A long rod keeps a robot's hand level. Its two pivots are 1,350 mm apart. You design the piece between the end eyes.

Each eye has a shoulder 75 mm in from its pivot, and beyond that a round spigot, 51.8 mm across and 50 mm long. A 10 mm cross hole goes through each spigot, 25 mm from the shoulder, both in the same direction.

The rod sees up to 6 kN, mostly pull, but push as well when the arm brakes. Under that load it may change length by no more than 0.2 mm, or the panel tilts. It rides near the end of the arm, so every kilogram counts. Indoor air with wood dust. One per robot, 300 robots a year.

Stiffness governs here, since 6 kN is little for any tube of this size. Drawn 6061-T6 tube, 60 × 4 mm, has 704 mm² of section. Over the 1,200 mm between the shoulders it gives 6,000 × 1,200 / (69,000 × 704) = 0.15 mm. Buckling between the pivots would start near 100 kN.

The tube weighs 2.3 kg; the same section in steel would weigh about 6.6 kg.

The 52 mm bore leaves 0.1 mm all round the spigots, a suitable gap for adhesive. A 10 mm spring pin through each joint backs up the bond. If it carried everything alone, it would press on the tube's walls with 6,000 / (2 × 10 × 4) = 75 MPa, which the alloy bears.

So the work is short: saw to 1,200 mm, drill the two cross holes 25 mm from the ends in one jig, and paint.

The model, in CadQuery:

```python
"""Rod tube."""

import cadquery as cq

FOREARM_L = 1350
ROD_D = 60
ROD_WALL = 4
ROD_NECK = 75
ROD_PIN_AT = 25
ROD_PIN_D = 10
ROD_L = FOREARM_L - 2 * ROD_NECK

pin_holes = (
    cq.Workplane("YZ")
    .pushPoints([(0, z) for z in (ROD_PIN_AT, ROD_L - ROD_PIN_AT)])
    .circle(ROD_PIN_D / 2)
    .extrude(ROD_D, both=True)
)

result = (
    cq.Workplane("XY")
    .circle(ROD_D / 2)
    .circle(ROD_D / 2 - ROD_WALL)
    .extrude(ROD_L)
    .cut(pin_holes)
)
```
